Three rubber skirts close the back of a sludge hood near the floor, and each is clamped by one of these, which makes 150 a year. A skirt is 144 mm wide, 62 mm high and 5 mm thick, and hangs on a 4 mm steel wall by two M6 × 20 bolts, 90 mm apart and 14 mm below its top edge. The part lies on the rubber's outer face under the bolts' heads. One of the three walls is flat only over 144 mm, between two bends. The lower part of the skirt must stay free to flex as the crawler drives, and the rubber must not tear out round its bolts or gape between them. Everything stands in abrasive, silty water.

Two bolt heads alone would dig into the rubber and let it gape over the 90 mm between them. A stiff strip spreads their force over the skirt's full width.

It is 144 mm long, which is all that the narrowest wall allows, so one part serves all three places. A height of 25 mm, centred on the bolts, keeps its top edge 1.5 mm below the skirt's and leaves about 35 mm of rubber free underneath. There are 9 mm of steel above and below each 6.6 mm hole.

The strip is 3 mm thick. Strip, rubber and wall add up to 12 mm, so an M6 × 20 bolt still passes right through its nut. Stainless 304 lets the bolts come undone when a skirt wears out. It is laser-cut flat, with no bends.

The part in build123d (millimetres):

```python
"""Skirt strip. z counts from the ground, with the skirt's top edge at 70; y = 0 is the rubber's outer face, and the bolts' heads lie toward -y."""

from build123d import *

PX = (1, 0, 0)
PY = (0, 1, 0)
NY = (0, -1, 0)
PZ = (0, 0, 1)
CUT = Mode.SUBTRACT
STAND = (Align.CENTER, Align.CENTER, Align.MIN)
CLEAR = {3: 3.4, 4: 4.5, 5: 5.5, 6: 6.6, 8: 9, 10: 11, 12: 13.5, 16: 17.5}  # ISO 273 medium
HOOD_T = 4
NOZZLE_W = 160
FLAP_W = NOZZLE_W - 4 * HOOD_T
FLAP_BOLTS = 90
FLAP_BOLT_Z = 56
FLAP_STRIP = (25, 3)


def on(at, z=PZ, x=None):
    """A place whose z axis points along z."""
    return Location(Plane(at, x_dir=x or (PY if abs(z[0]) == 1 else PX), z_dir=z))


def block(xs, ys, zs, mode=Mode.ADD):
    with Locations((min(xs), min(ys), min(zs))):
        Box(*[max(span) - min(span) for span in (xs, ys, zs)], align=Align.MIN, mode=mode)


def about(size, middle=0):
    return middle - size / 2, middle + size / 2


def bore(points, along, d, length):
    with Locations(*[on(at, along) for at in points]):
        Cylinder(d / 2, length, align=STAND, mode=CUT)


with BuildPart() as strip:
    block(about(FLAP_W), (-FLAP_STRIP[1], 0), about(FLAP_STRIP[0], FLAP_BOLT_Z))
    bore([(x, 0, FLAP_BOLT_Z) for x in about(FLAP_BOLTS)], NY, CLEAR[6], FLAP_STRIP[1])

result = strip.part
```
